We need a carrier for the small bevel pinion in a robot's wrist. It also has to line the wrist housing up with the end plug of the tube behind it.

Datum is the joint face between the two. Ahead of it the housing has a 28 mm bore; behind it the plug has a 40 mm bore on the same axis. The pinion's shaft is 10 mm from 4 mm behind the face, where a clutch begins, to 42 mm ahead, where it steps up to 13. It runs in two 10 × 22 × 6 ball bearings. The middle of the teeth is 53 mm ahead of the face.

The clutch slips at 1.2 N m, which makes 155 N at the teeth, at up to 640 rpm. Greased and enclosed. Yearly need: 40.

Both bearings and both centring diameters must share one axis, so they belong on one turned piece. I make it from 6061-T6 bar, like the aluminium round it.

The pinion overhangs, so I set the bearings as far apart as the shaft allows, one at each end of a 46 mm sleeve. Their middles are 40 mm apart and the teeth lie 14 mm beyond the front one: 155 × 54 / 40 ≈ 210 N on that bearing, or about 220 N with the force that parts the teeth, a light load.

The body is 28.04 mm in its middle, a press fit in the housing, and leaves 3 mm of wall round the bearings. Between them the bore steps down to 19 mm, which gives each outer ring a 1.5 mm shoulder. The flange is 4 mm thick and 39.97 in diameter. It stops on the joint face when the sleeve is pressed home, and then slips into the plug's 40 mm bore.

A body of 28.04 mm all along would also close the bearing seats. Where the housing grips a 3 mm wall, about 0.025 of the 0.04 mm reaches the bore, and bearings of this size have at most 0.013 mm of clearance to lose, so they would run tight. So the body is turned down to 27.9 mm over the 5 mm next to the flange and over its last 12 mm, clear of both bearings. The 25 mm between them hold the sleeve, and a short taper ahead of them leads them into the housing.

CAD program (build123d, mm):

```python
"""Pinion sleeve. Carries the pinion's two bearings; pressed into the wrist housing, its flange centres that on the tube's end plug.

z runs ahead along the pinion's axis; the joint face lies at z = -NECK, not at 0."""

from build123d import *

TIGHT = 0.02  # half of it is how far each seat is under the size of its bearing's outer ring
CLUTCH_ROOM_D = 40
NECK = 76
PINION_BEARING = (10, 22, 6)
SLEEVE_D = 28
SLEEVE_X = (-NECK - 4, -34)
RELIEF_D, RELIEF = 27.9, (5, 12)  # the body is turned down so far from the flange and from its front end, or the press would close the bearing seats
HERE = Location()


def outline(points):
    """A sketch through corners (u, v), or (u, v, radius) where they are rounded."""
    if not isinstance(points, list):
        return points
    with BuildSketch() as shape:
        Polygon(*[point[:2] for point in points], align=None)
        for point in points:
            if len(point) > 2 and point[2]:
                fillet(shape.vertices().sort_by_distance((*point[:2], 0))[0], point[2])
    return shape.sketch


def turned(profile, at=HERE, mode=Mode.ADD):
    """Revolves corners (diameter, z), (diameter, z, chamfer) or (diameter, z, 0, radius) about the z of at."""
    corners, points = [Vector(d / 2, z) for d, z, *_ in profile], []
    for k, (corner, given) in enumerate(zip(corners, profile)):
        beside = (corners[k - 1], corners[(k + 1) % len(corners)])
        ends = [corner + (other - corner).normalized() * given[2] for other in beside] if len(given) == 3 else [corner]
        points += [(p.X, p.Y, *given[3:]) for p in ends]
    revolve(at * (Plane.XZ * outline(points)), Axis(at.position, at.z_axis.direction), mode=mode)


(rear, front), (_, seat, wide), flange, body = SLEEVE_X, PINION_BEARING, CLUTCH_ROOM_D - 0.03, SLEEVE_D + 0.04
seat -= TIGHT / 2
with BuildPart() as sleeve:
    turned([(seat, rear, 0.3), (flange, rear, 0.5), (flange, -NECK), (RELIEF_D, -NECK), (RELIEF_D, RELIEF[0] - NECK), (body, RELIEF[0] - NECK),
            (body, front - RELIEF[1]), (RELIEF_D, front - RELIEF[1] + 0.5),  # a taper leads the press fit in
            (RELIEF_D, front, 0.5), (seat, front, 0.3), (seat, front - wide),
            (19, front - wide), (19, rear + wide), (seat, rear + wide)])

result = sleeve.part
```
